This part closes the belt drive on the side of a robot arm's shoulder, keeps dust and fingers out, and takes the knocks of van transport; 800 are needed a year. Measured from the driven shaft's axis on the casting's face, with x toward the motor, the face has two round lobes of 44 mm radius at x = 0 and 90, drawn in to a half width of 36.5 mm midway, and a foam strip along its edge that works at 0.95 mm height. M4 threads lie at (9.8, 34.1) and (-9.8, -34.1) on a flange 6 mm high, and at (99.8, 34.1) and (80.2, -34.1) on the face itself; inside, both shafts end 16 mm above the face, the pulleys reach 15.4 mm, and screw heads round the driven shaft reach a radius of 40.8 mm at 9 mm height.

The shafts set the height. With 2.5 mm walls and 20 mm overall, the roof's underside is at 17.5 mm and clears the shaft ends by 1.5 mm. The skin follows the face's outline; its inner radius of 41.5 mm, less the 1.5° of draft, still passes the screw heads at 40.8 mm.

The shell's rim stops 0.95 mm above the casting. Four bosses run from the roof down to metal, two to the flange at 6 mm and two to the face. They take the screws' clamping and fix the foam's height, so a hard-driven screw doesn't crush the gasket. The screws have M4 button heads, 7.6 mm across, in recesses 8.5 mm wide and 1.2 mm deep. At that depth the cover reaches 4.4 mm outside the screw's axis and the recess takes 4.25 mm, so the seat is whole; the head presses on the 8 mm boss, which carries the clamping, and its dome stands 1 mm above the roof. Wide heads, 15 mm across, in 15.5 mm recesses 0.8 mm deep would break out through the rounded upper edge: the flat seat would end 3.7 mm outside the axis, and the heads would overhang it by 3.8 mm, where a knock can catch them.

The upper edge is rounded by 8 mm and no head overhangs it, so a knock glances off. PC-ABS is tough and comes coloured from the mould. At 800 a year the mould pays, and everything draws in one direction.

CAD program (FreeCAD, mm):

```python
"""Shoulder belt cover."""

import math
import FreeCAD as App
import Part
from FreeCAD import Vector

J2_X, J2_Z = 72, 245
CLEAR = {2: 2.4, 2.5: 2.9, 3: 3.4, 4: 4.5, 5: 5.5, 8: 9}
MOTOR2_Z = 191
J2_BELT_SPAN = math.hypot(J2_X, J2_Z - MOTOR2_Z)
SHOULDER_LOBE = 44
SHOULDER_WAIST = 36.5
COVER_H, COVER_WALL, COVER_EDGE, COVER_DRAFT, COVER_SEAT = 20, 2.5, 8, 1.5, 18.8  # the seats lie whole inside the rounded edge
GASKET_GAP = 0.95
CARRIER_T = 6


def polar(radius, angle, centre=(0, 0)):
    return (centre[0] + radius * math.cos(math.radians(angle)), centre[1] + radius * math.sin(math.radians(angle)))


def two_lobes(first, second, radius, waist, inset=0, z=0):
    """Two round lobes on the x axis, joined by hollow arcs."""
    radius, waist, half, middle = radius - inset, waist - inset, (second - first) / 2, (first + second) / 2
    hollow = (half ** 2 + waist ** 2 - radius ** 2) / (2 * (radius - waist))
    dx, dy = (v * radius / (radius + hollow) for v in (half, waist + hollow))
    arcs = [
        ((first + dx, dy), (first - radius, 0), (first + dx, -dy)),
        ((first + dx, -dy), (middle, -waist), (second - dx, -dy)),
        ((second - dx, -dy), (second + radius, 0), (second - dx, dy)),
        ((second - dx, dy), (middle, waist), (first + dx, dy)),
    ]
    return Part.Wire([Part.Arc(*[Vector(x, y, z) for x, y in arc]).toShape() for arc in arcs])


MOTOR2_TURN = -16  # the motor's flats face the cover screws
SHOULDER_COVER_SCREWS = [polar(35.5, MOTOR2_TURN + angle, (lobe, 0)) for lobe in (0, J2_BELT_SPAN) for angle in (90, 270)]


def shoulder_outline(inset=0, z=0):
    return two_lobes(0, J2_BELT_SPAN, SHOULDER_LOBE, SHOULDER_WAIST, inset, z)


def tapered(inset, bottom, top, edge, draft):
    """The outline raised with draft, its top edge rounded."""
    shrink = (top - bottom) * math.tan(math.radians(draft))
    body = Part.makeLoft([shoulder_outline(inset, bottom), shoulder_outline(inset + shrink, top)], True, True)
    return body.makeFillet(edge, [e for e in body.Edges if e.CenterOfMass.z > top - 0.01])


def spun(point, r1, z1, r2, z2):
    """A cone about a vertical axis through a point."""
    return Part.makeCone(r1, r2, z2 - z1, Vector(point[0], point[1], z1))


skin = tapered(0, GASKET_GAP, COVER_H, COVER_EDGE, COVER_DRAFT)
room = tapered(COVER_WALL, GASKET_GAP, COVER_H - COVER_WALL, COVER_EDGE - COVER_WALL, COVER_DRAFT)

# a screw boss from each foot up into the roof, a seat for the head, and the screw hole
size, head_d = 4, 8.5
slope = math.tan(math.radians(1))
boss_top = COVER_H - COVER_WALL + 0.5  # ends within the thickness of the roof
feet = [CARRIER_T, CARRIER_T, 0, 0]

bosses = [spun(p, size, foot, size + slope * (boss_top - foot), boss_top) for p, foot in zip(SHOULDER_COVER_SCREWS, feet)]
seats = [spun(p, head_d / 2, COVER_SEAT, head_d / 2 + 0.3, COVER_SEAT + 3) for p in SHOULDER_COVER_SCREWS]
holes = [spun(p, CLEAR[size] / 2 + 0.6 * slope * (COVER_SEAT + 1), -1, CLEAR[size] / 2, COVER_SEAT) for p in SHOULDER_COVER_SCREWS]

cover = skin.cut(room)
cover = cover.multiFuse(bosses).removeSplitter()
cover = cover.cut(seats)
cover = cover.cut(holes)

result = cover
Part.show(result)
```
